Two parallel members join an aircraft's tail to its wing, and this is one of them; 200 are needed a year. Its front end is pushed 257 mm deep into a honed socket of 35 mm bore, and must slide in and out by hand after months outdoors. An M5 bolt crosses socket and member 227 mm from the front end. A nylon bung of 32.4 mm diameter, bonded into the front end, backs the member's walls at the bolt, so that tightening does not crush them, and leaves a way for the cables. At the rear, 862 mm from the front end, the fin's foot grips it in a bonded sleeve of 35.2 mm bore, 211 mm long. The tail presses up or down with 75 N, acting 740 mm behind the socket's mouth. Two 3 mm cables run from wing to fin and may not show.

Cables inside and bending in any direction both call for a round tube. I take 35 x 1.2 mm aluminium 6061-T6. The moment at the socket's mouth is 75 N x 0.74 m = 56 N m, which gives about 56 MPa, well under the alloy's yield of some 240. Carbon would be lighter but costs more, and the load does not demand it.

Drawn tube is not accurate enough for a socket that must slide yet not rattle. The first 260 mm are therefore ground to 34.9 mm, which leaves 0.1 mm of play and runs 3 mm past the socket's mouth. The rest stays as drawn, since glue fills the gap in the fin's sleeve.

The tube is sawn to 862 mm, and both ends get a 0.5 mm chamfer to start them in their seats. A 5.3 mm hole through both walls takes the bolt. Black anodising protects the surface.

The part in CadQuery (millimetres):

```python
"""Boom."""

import cadquery as cq

LEAD_IN = 0.5  # chamfer on what is pushed in
SLIDE = 0.1  # play of the field joints, whose bores are honed and whose tubes are ground
BOOM_D, BOOM_WALL, BOOM_Y, BOOM_END = 35, 1.2, 1228, 2090
SOCKET_END = 1485
BOOM_BOLT_Y = 1455
BOOM_BOLT_D = 5.3

SOCKET_L, BOOM_L, BOOM_BOLT_Z = SOCKET_END - BOOM_Y, BOOM_END - BOOM_Y, BOOM_BOLT_Y - BOOM_Y
BOOM_SEAT_L = SOCKET_L + 3

bolt_hole = (
    cq.Workplane("YZ", origin=(0, 0, BOOM_BOLT_Z))
    .circle(BOOM_BOLT_D / 2)
    .extrude(BOOM_D, both=True)
)
ring = (
    cq.Workplane("XY")
    .circle((BOOM_D + 2) / 2)
    .circle((BOOM_D - SLIDE) / 2)
    .extrude(BOOM_SEAT_L)
)

boom = (
    cq.Workplane("XY")
    .circle(BOOM_D / 2)
    .extrude(BOOM_L)
    .edges("%CIRCLE")
    .chamfer(LEAD_IN)
    .faces(">Z")
    .workplane()
    .hole(BOOM_D - 2 * BOOM_WALL)
    .cut(bolt_hole)
    .cut(ring)  # ground for its socket
)

result = boom
```
